The two moving tubes of a telescopic lift need something on their flat outer faces that ends the upward stroke. One more of the same piece, on the rear face of the larger tube, works the limit switches. That makes five per lift and sixty a year.

On the way up, each of the other four meets the side of a fixed round steel plug, 23 mm across, whose end stands 1 mm off the tube's face. Worst force: 16 kN on one stop, if the drive runs through at its peak. The wall behind is 8.5 mm thick on the larger tube and 6.5 mm on the smaller.

Measured from the moving tube's face, the surrounding tube's wall is 10.5 mm away on the larger tube and 11.5 mm on the smaller. The inductive switches' faces are 11 mm away. They see steel within 4 mm and must not see the bare tube.

The gap decides the thickness. At 8 mm the block passes the surrounding wall with 2.5 mm to spare, comes within 3 mm of the switches, and overlaps the plug by 7 mm. The bare tube, 11 mm off, stays unseen.

So it is a piece of 40 x 8 mm flat bar in S235, sawn 50 mm long, drilled, tumbled and zinc plated. Two countersunk M8 screws hold it, because a raised head would strike the wall. Their heads are 18 mm across and 24 mm apart, and 50 mm leaves about 4 mm of steel beyond each. The 40 mm width covers the 23 mm plug with room at both sides.

At 16 kN each screw takes 8 kN in shear, about 240 MPa in the thread's core. The plug will dent the soft edge at that force, and the block is then changed with two screws. For the two blocks on the smaller tube the lift must first be taken apart, because the larger tube covers them over the whole stroke and has no window.

The model, in FreeCAD:

```python
"""Lift stop."""

import FreeCAD as App
import Part
from FreeCAD import Vector

LIFT_STOP = (40, 50, 8)
LIFT_STOP_SCREWS = [(0, -12), (0, 12)]
CLEAR = {3: 3.4, 4: 4.5, 5: 5.5, 6: 6.6, 8: 9, 10: 11, 12: 13.5, 16: 17.5}  # clearance holes, ISO 273
SINK = 2.24  # ISO 10642 head over thread


def sunk_holes(shape, screw, z0, z1, at):
    """Clearance holes from z0 to z1, countersunk at z1."""
    r = SINK * screw / 2
    for x, y in at:
        shape = shape.cut(Part.makeCylinder(CLEAR[screw] / 2, z1 - z0, Vector(x, y, z0)))
        shape = shape.cut(Part.makeCone(1, r, r - 1, Vector(x, y, z1 - (r - 1))))
    return shape


length, width, height = LIFT_STOP
stop = Part.makeBox(length, width, height, Vector(-length / 2, -width / 2, 0))
stop = sunk_holes(stop, 8, 0, height, LIFT_STOP_SCREWS)

result = stop.removeSplitter()
Part.show(result)
```
